This is the roof of a curved suction squeegee, to which its walls, port and screw bosses are welded. Datum: the middle of the suction port, x rearward.

- Rear wall: 5 mm thick, inner radius 658 about x -638, over ±46°. A 3 mm blade stands behind it.
- Front wall: 5 mm thick, outer radius 715 about x -735, over ±40°. A 3 mm blade stands ahead of it, over ±41°.
- Cover both walls and both blades.
- Suction port: 35 mm bore.
- M8 holes for two clamping knobs at x -13, y ±135, and for two wall rollers at x -174, y ±455.

A roller may be pushed fore or aft with 1,200 N. The beam is lifted off by hand, and always wet with detergent. 300 a year.

Constant wet and handling call for stainless steel, so I use 304, laser cut flat from 4 mm sheet. The outline is two arcs, of radius 666 at the back and 707 at the front, which end flush with the blades' outer faces. The plate is 56 mm deep in the middle and 958 mm long. Its front arc runs to ±41.2°, just past the front blade's ends; at ±40.5° it would leave the last 6 mm of that blade bare at each end.

A push on a roller bends it most at the knob, 320 mm further in: 1,200 × 320 = 384 N m. The plate alone, 55 mm deep there, would reach 189 MPa, just inside what 304 bears, and the walls welded under it take much of that away. The four screw holes are 9 mm. Since people lift the beam by this plate, its edges are broken by 0.3 mm on both faces, which the model leaves out.

The model, in build123d:

```python
"""Beam top. x runs rearward and z up from the floor; the middle of the suction port lies at x = -532, and the plate's top at z = 66."""

import math
from build123d import *

def sin(degrees):
    return math.sin(math.radians(degrees))


def cos(degrees):
    return math.cos(math.radians(degrees))


SIDES = (-1, 1)  # left, right
CLEAR = {3: 3.4, 4: 4.5, 5: 5.5, 6: 6.6, 8: 9, 10: 11, 12: 13.5}  # clearance holes, ISO 273 medium
BEAM_X, BEAM_R, BEAM_ANGLE = -1170, 658, 46  # centre, inner radius and half angle of the rear wall
LIP_X, LIP_R, LIP_ANGLE = -1267, 715, 40  # the front wall's channel side
BEAM_Z = 66
BEAM_T = 4
BEAM_WALL = 5
BLADE_T = 3
PORT_X = -532
HOSE_D = 38
PORT_T = 1.5
KNOB_X, KNOB_Y, CARRIER_T, CARRIER_HALF = -545, 135, 5, 200
ROLLER_D = 70
ROLLER_X = -706
ROLLER_Y = 455
ROLLER_BOSS = 12
CASTOR_X = -656
BLADE_BEND = 4


def spot(point, way):
    """A place whose z axis points that way."""
    return Location(Plane(point, z_dir=way))


def rod(diameter, z0, z1, places=(Location(),), mode=Mode.ADD):
    """Adds a cylinder from z0 to z1 at each place to the piece being built."""
    with Locations(*[place * Pos(0, 0, (z0 + z1) / 2) for place in places]):
        Cylinder(diameter / 2, abs(z1 - z0), mode=mode)


def bore(diameter, z0, z1, places=(Location(),)):
    rod(diameter, z0, z1, places, Mode.SUBTRACT)


CASTOR_Z = ROLLER_D / 2 + BLADE_BEND
ROLLERS = [Pos(ROLLER_X, s * ROLLER_Y, BEAM_Z + ROLLER_BOSS) for s in SIDES] + [spot((CASTOR_X, s * CARRIER_HALF, CASTOR_Z), (0, s, 0)) for s in SIDES]
KNOBS = [Pos(KNOB_X, s * KNOB_Y, BEAM_Z + CARRIER_T) for s in SIDES]

outer, inner = BEAM_R + BEAM_WALL + BLADE_T, LIP_R - BEAM_WALL - BLADE_T
back = [(BEAM_X + outer * cos(a), outer * sin(a)) for a in (-BEAM_ANGLE, 0, BEAM_ANGLE)]
front = [(LIP_X + inner * cos(a), inner * sin(a)) for a in (LIP_ANGLE + 1.2, 0, -LIP_ANGLE - 1.2)]  # just past the front blade, which ends at LIP_ANGLE + 1
with BuildPart() as top:
    with BuildSketch(Plane.XY.offset(BEAM_Z)):
        with BuildLine():
            ThreePointArc(*back)
            Line(back[-1], front[0])
            ThreePointArc(*front)
            Line(front[-1], back[0])
        make_face()
    extrude(amount=-BEAM_T)
    bore(HOSE_D - 2 * PORT_T, 0, BEAM_Z, [Pos(PORT_X, 0)])
    bore(CLEAR[8], 0, -CARRIER_T - BEAM_T, KNOBS)
    bore(CLEAR[8], 0, -ROLLER_BOSS - BEAM_T, ROLLERS[:2])

result = top.part
```
